Positions run rearward from the motor's mounting face. This part takes a servo motor's torque, 87.6 N m at peak and up to 3,000 rpm, from a rotor core with a 50 mm bore (53 to 182 mm, key 14 × 9 × 125, an 8 mm balance ring at each end) to an output end 79 mm long, 42 h6 over its first 76 mm, with a 12 × 8 × 50 key and an M12 thread 25 mm deep. It runs in bearings of 45 mm bore (13 to 32 mm) and 30 mm bore (248.5 to 264.5 mm), under an oil seal for a 44 mm shaft (1.5 to 8.5 mm), and carries a keyed 35 mm brake hub (195 to 218 mm) and, behind 268 mm, a sensor on a 12 mm, 1:10 taper with an M4 screw. The tip takes 1,764 N radially and 588 N axially; 3,000 a year.

Everything must slide on from one end or the other, so the diameters fall both ways from a 56 mm collar behind the front bearing. That bearing comes on from the front, over 42 and 44 mm; core, brake hub and rear bearing come on from the rear.

C45 is turned, then ground at the seats. Strength is ample: at the front circlip groove, 42.5 mm across, 1,764 N × 92 mm gives 22 MPa.

The seal's track is hardened and ground, as the lip rubs there. At 44 mm it is 1 mm smaller than the bearing's bore, so the bearing passes without scratching it, and a 20° lead-in protects the lip. Three circlip grooves hold both bearings and the brake hub.

Both ends are threaded behind 60° centres, so turning and grinding use the same axis.

The part in OpenSCAD (millimetres):

```openscad
// Shaft.

$fn = 96;
eps = 0.01;

FLANGE_T = 20;
FRONT_BEARING = [45, 85, 19];  // 6209
FRONT_BEARING_X = 13;
RETAINER_X = FRONT_BEARING_X + FRONT_BEARING[2];
FRAME_L = 187;
FRAME_END = FLANGE_T + FRAME_L;
HOUSING_L = 39;
HOUSING_END = FRAME_END + HOUSING_L;
BRACKET_L = 22;
BRACKET_END = HOUSING_END + BRACKET_L;
BRAKE_SEAT = 2;
REAR_BEARING = [30, 62, 16];  // 6206
REAR_BEARING_X = HOUSING_END + BRAKE_SEAT + 0.5;
SHAFT_D = 42;
SHAFT_OUT = 79;
SHAFT_SHOULDER = -3;
END_THREAD = 12;
END_THREAD_DEEP = 25;
OUTPUT_KEY = [12, 8, 50];
OUTPUT_KEY_X = -39;
OUTPUT_KEYWAY_DEEP = 5;
OUTPUT_KEY_GRIP = 0.04;  // the middle of a P9 keyway
SHAFT_LEAD = 0.5;  // lead-in chamfers
// the oil seal's hardened track is smaller than the bearing that passes over it
TRACK_D = 44;
TRACK_END = 9;
TRACK_LEAD_ANGLE = 20;
STACK_X = 53;
STACK_L = 129;
STACK_END = STACK_X + STACK_L;
CORE_SEAT_D = 50;
CORE_KEY = [14, 9, 125];
CORE_KEYWAY_DEEP = 5.5;
RING_T = 8;
COLLAR_D = 56;
STEP_D = 42;
HUB_X = 195;
HUB_L = 23;
HUB_BORE = 35;
HUB_KEY = [10, 8, 22];
HUB_KEYWAY_DEEP = 5;
FRONT_CLIP = [42.5, 1.85, 1.75, 4.7];
HUB_CLIP = [33, 1.6, 1.5, 3.9];
REAR_CLIP = [28.6, 1.6, 1.5, 3.5];
REAR_BEARING_END = REAR_BEARING_X + REAR_BEARING[2];
STUB_D = 12;
STUB_TAPER = 0.1;
STUB_X = REAR_BEARING_END + 3.7;
STUB_END = BRACKET_END + 11;
STUB_THREAD = 9;

// diameter, and where it ends
SHAFT_STEPS = [
    [SHAFT_D - 0.008, SHAFT_SHOULDER],
    [TRACK_D, TRACK_END],
    [FRONT_BEARING[0] + 0.01, RETAINER_X],
    [COLLAR_D, STACK_X - RING_T],
    [CORE_SEAT_D, STACK_END + RING_T + 1],
    [STEP_D, HUB_X],
    [HUB_BORE - 0.02, REAR_BEARING_X],
    [REAR_BEARING[0] + 0.01, STUB_X]
];
TRACK_START = SHAFT_SHOULDER + (TRACK_D - SHAFT_D) / 2 / tan(TRACK_LEAD_ANGLE);
SHAFT_GROOVES = [
    [FRONT_CLIP, FRONT_BEARING_X - FRONT_CLIP[1]],
    [HUB_CLIP, HUB_X + HUB_L],
    [REAR_CLIP, REAR_BEARING_END]
];
// middle, length, width, floor
SHAFT_KEYWAYS = [
    [OUTPUT_KEY_X, OUTPUT_KEY[2] + OUTPUT_KEY[0], OUTPUT_KEY[0] - OUTPUT_KEY_GRIP, SHAFT_D / 2 - OUTPUT_KEYWAY_DEEP],
    [STACK_X + STACK_L / 2, CORE_KEY[2], CORE_KEY[0], CORE_SEAT_D / 2 - CORE_KEYWAY_DEEP],
    [HUB_X + HUB_L / 2, HUB_KEY[2], HUB_KEY[0], HUB_BORE / 2 - HUB_KEYWAY_DEEP]
];

function taper_r(x) = (STUB_D - STUB_TAPER * (x - STUB_X)) / 2;

// The (radius, z) points of one step, with its lead-ins.
function step_points(d, start, end) =
    let (r = d / 2)
    concat(
        d == TRACK_D ? [[r, TRACK_START]]
            : start <= RETAINER_X ? [[r - SHAFT_LEAD, start], [r, start + SHAFT_LEAD]]
            : [[r, start]],
        end > RETAINER_X ? [[r, end - SHAFT_LEAD], [r - SHAFT_LEAD, end]] : [[r, end]]
    );

// From the output end to the encoder's taper, with a lead-in on every step.
function shaft_outline() = concat(
    [for (i = [0 : len(SHAFT_STEPS) - 1])
        each step_points(SHAFT_STEPS[i][0], i == 0 ? -SHAFT_OUT : SHAFT_STEPS[i - 1][1], SHAFT_STEPS[i][1])],
    [
        [STUB_D / 2, STUB_X],
        [taper_r(STUB_END - SHAFT_LEAD), STUB_END - SHAFT_LEAD],
        [taper_r(STUB_END) - SHAFT_LEAD, STUB_END]
    ]
);

module clip_groove(d, width) {
    rotate_extrude()
        translate([d / 2, 0])
            square([COLLAR_D - d / 2, width]);
}

// A round-ended slot along the shaft, open towards +y.
module keyway(middle, length, width, floor_y) {
    translate([0, floor_y, middle])
        rotate([-90, 0, 0])
            linear_extrude(width)
                hull()
                    for (s = [-1, 1])
                        translate([0, s * (length - width) / 2])
                            circle(d = width);
}

// A threaded hole with a 60 degree centre; way is the direction it goes in.
module centre_thread(thread, deep, z, way) {
    rotate_extrude()
        polygon([
            [0, z - way * eps],
            [0.6 * thread, z - way * eps],
            [0.6 * thread, z],
            [thread / 2, z + way * 0.1 * thread * sqrt(3)],
            [thread / 2, z + way * deep],
            [0, z + way * deep]
        ]);
}

module shaft() {
    difference() {
        rotate_extrude()
            polygon(concat([[0, -SHAFT_OUT]], shaft_outline(), [[0, STUB_END]]));

        for (g = SHAFT_GROOVES)
            translate([0, 0, g[1]])
                clip_groove(g[0][0], g[0][1]);

        for (k = SHAFT_KEYWAYS)
            keyway(k[0], k[1], k[2], k[3]);

        // threads with 60 degree centres
        centre_thread(END_THREAD, END_THREAD_DEEP, -SHAFT_OUT, 1);
        centre_thread(4, STUB_THREAD, STUB_END, -1);
    }
}

shaft();
```
